A laboratory test cell stands on four legs and must not tip when someone pushes its top. This part carries each levelling foot outward from its leg.

- Leg: 45 x 45 mm aluminium profile, cut square, with an M12 thread 30 mm deep in the centre of its end.
- Foot: M12 stud that rises 24 mm above this part's underside. Its axis lies 130 mm from the leg's axis, outward along the diagonal of the leg's section.
- The part's underside is 30 mm above the floor.
- Load: up to 500 N upward at the foot when the cell is pushed toward one corner.
- The floor may be wet.
- 20 a year.

The foot pushes up 130 mm from the leg, so the part is a short cantilever. A flat 12 mm steel plate does this without welding: cut by laser, then tapped in a jig.

It is 60 mm wide with round ends, 190 mm long overall, and covers nearly all of the leg's end. Bending is greatest where the leg's outer corner presses on it, about 31 mm from the bolt: 500 N x 99 mm over a section modulus of 1,440 mm³ gives 34 MPa, low for S235.

The thickness also gives the foot's stud 12 mm of thread, one full diameter. At the leg a plain 13 mm hole lets an M12 screw pass from below, and its 12 mm head stays 18 mm clear of the floor. Zinc plating protects the plate from splashes.

The part in CadQuery (millimetres):

```python
"""Foot plate."""

import cadquery as cq

FOOT_PLATE_W, FOOT_PLATE_T, FOOT_REACH = 60, 12, 130  # the feet stand out diagonally, so that a push of 165 N on the hood doesn't tip the cell

plate = (
    cq.Workplane("XY")
    .center(FOOT_REACH / 2, 0)
    .slot2D(FOOT_REACH + FOOT_PLATE_W, FOOT_PLATE_W)
    .extrude(FOOT_PLATE_T)
)
plate = plate.cut(cq.Workplane("XY").circle(6.5).extrude(FOOT_PLATE_T))
plate = plate.cut(cq.Workplane("XY").center(FOOT_REACH, 0).circle(12 / 2).extrude(FOOT_PLATE_T))

result = plate
```
